This is the fixed foot of a six-axis robot arm, 30 a year. Datum: the mounting face, on the vertical first axis.

- Below: a steel plate with four M10 threads on a 196 circle at 45°, and two 6 mm dowels on the same circle at 90° and 270°.
- Above: the turning shoulder, 175 in diameter, begins at 178.
- Inside: a reducer, 107 in diameter, whose back face must sit at 148. Twelve M4 screws come down through it on a 99 circle, with a 3 mm dowel on that circle. A 60 mm square motor, 79 over its rounded corners, hangs 84 below that face.
- Behind: a connector with a 44.5 mm square flange, four M3 on a 34.9 square, its face 104 from the axis and centred at 60.

Peak moments are 215 N m tilting and 200 N m turning. The motor needs an earth point. Wiped down daily.

A hollow drum with an inner deck does it. I sand-cast it in A356 on one core, which forms the space below the deck and the recess above. Then I machine the seats and paint the outside.

The drum is 175 across to match the shoulder and 177 high, which leaves a 1 mm seam. Its wall is 6; 215 N m gives under 2 MPa there, so casting sets it, not strength. The deck is 10 thick under the reducer, with a 3 deep pilot of 107 and an 84 bore that passes the motor's 79.

The foot is 216 across and 14 thick. On the 196 circle, a 16 mm M10 head clears the drum by 2.5.

A drafted boss behind carries the connector on a machined face, with a 40 mm hole for the wires. An M4 thread in the deck takes the earth lug, and a 3 mm notch in the rim sets the joint's zero.

The part in CadQuery (millimetres):

```python
"""Arm base."""

import math
import cadquery as cq

CLEAR = {2: 2.4, 2.5: 2.9, 3: 3.4, 4: 4.5, 5: 5.5, 6: 6.6, 8: 9, 10: 11}
LEAD = 0.6  # lead-in chamfer of seats and spigots
DOWEL = 3
NOTCH_W, NOTCH_L = 3, 4  # gauge notches
BASE_H = 177
SEAM = 1  # gap between links that turn on each other
BASE_D, FOOT_D, FOOT_H, FOOT_PCD, BASE_WALL = 175, 216, 14, 196, 6
BASE_DECK = (138, 150)
SOCKET_Z, SOCKET_FACE, SOCKET_SIZE = 60, 104, (80, 56)
SOCKET_HOLES = 34.9
STOCK = 2  # left on cast faces that are machined
PILOT_DEPTH = 3
RING_L, FLANGE_D, FLANGE_PCD, FLANGE_L, FLANGE_COUNT = 16, 107, 99, 16, 12  # strain wave unit, size 25
SHOULDER_Z = BASE_H + SEAM
J1_REDUCER_Z = SHOULDER_Z + 2 - RING_L


def crowned(x, z, half, draft=2):
    """A block x by z that narrows from the parting at y = 0 to each side."""
    lean = half * math.tan(math.radians(draft))
    width, height = x[1] - x[0], z[1] - z[0]
    parting = cq.Sketch().rect(width, height).vertices().fillet(8)
    side = cq.Sketch().rect(width - 2 * lean, height - 2 * lean).vertices().fillet(8)
    return (
        cq.Workplane("XZ", origin=(sum(x) / 2, 0, sum(z) / 2))
        .placeSketch(parting, side.moved(cq.Location((0, 0, half))))
        .loft()
        .mirror("XZ", (0, 0, 0), union=True)
    )


def seat(d, floor, depth, above=1):
    """A round seat with a lead-in; floor is the height of its bottom."""
    r = d / 2
    return (
        cq.Workplane("XZ", origin=(0, 0, floor))
        .polyline([(0, 0), (r, 0), (r, depth - LEAD), (r + LEAD, depth), (r + LEAD, depth + above), (0, depth + above)])
        .close()
        .revolve(360, (0, 0, 0), (0, 1, 0))
    )


inside = BASE_D / 2 - BASE_WALL
low, high = BASE_DECK[0], BASE_DECK[1] + 1

# Foot, body and cable socket
socket_height = SOCKET_SIZE[1] + 4
socket = crowned(
    (-SOCKET_FACE - STOCK - 1, -40),
    (SOCKET_Z - socket_height / 2, SOCKET_Z + socket_height / 2),
    SOCKET_SIZE[0] / 2,
).cut(
    cq.Workplane(origin=(-SOCKET_FACE - 20, 0, SOCKET_Z)).box(20, 200, 80, centered=(False, True, True))
)
base = (
    cq.Workplane()
    .circle(FOOT_D / 2)
    .extrude(FOOT_H)
    .union(cq.Workplane().circle(BASE_D / 2).extrude(BASE_H))
    .union(socket)
)

# Cavities below and above the deck, and the socket's opening
below = cq.Workplane().circle(inside).extrude(low).faces(">Z").edges().fillet(8)
above = cq.Workplane(origin=(0, 0, high)).circle(inside).extrude(BASE_H - high).faces("<Z").edges().fillet(5)
opening = cq.Workplane("YZ", origin=(-60, 0, SOCKET_Z)).circle(20).extrude(-(SOCKET_FACE + STOCK - 59))
base = base.cut(below).cut(above).cut(opening)

# Reducer seat, bore, screws and dowel
base = (
    base.cut(seat(FLANGE_D, J1_REDUCER_Z - FLANGE_L, PILOT_DEPTH))
    .cut(cq.Workplane(origin=(0, 0, low - 1)).circle(84 / 2).extrude(20))
    .cut(
        cq.Workplane(origin=(0, 0, J1_REDUCER_Z))
        .polarArray(FLANGE_PCD / 2, 180 / FLANGE_COUNT, 360, FLANGE_COUNT)
        .circle(4 / 2)
        .extrude(-(FLANGE_L + 11))
    )
    .cut(
        cq.Workplane(origin=(FLANGE_PCD / 2, 0, J1_REDUCER_Z - FLANGE_L))
        .circle(DOWEL / 2)
        .extrude(-11)
    )
)

# Foot screws and dowels
base = base.cut(
    cq.Workplane().polarArray(FOOT_PCD / 2, 45, 360, 4).circle(CLEAR[10] / 2).extrude(FOOT_H)
).cut(
    cq.Workplane().pushPoints([(0, FOOT_PCD / 2), (0, -FOOT_PCD / 2)]).circle(6 / 2).extrude(FOOT_H)
)

# Socket screws
base = base.cut(
    cq.Workplane("YZ", origin=(-SOCKET_FACE, 0, SOCKET_Z))
    .rarray(SOCKET_HOLES, SOCKET_HOLES, 2, 2)
    .circle(3 / 2)
    .extrude(12)
)

# Earth screw
base = base.cut(cq.Workplane(origin=(-67, 0, low)).circle(4 / 2).extrude(high - low))

# Gauge notch in the rim at the seam. A key laid in both links' notches sets the joint's zero.
base = base.cut(
    cq.Workplane(origin=(BASE_D / 2 + NOTCH_W, 0, BASE_H)).slot2D(3 * NOTCH_W, NOTCH_W).extrude(-NOTCH_L)
)

result = base
```
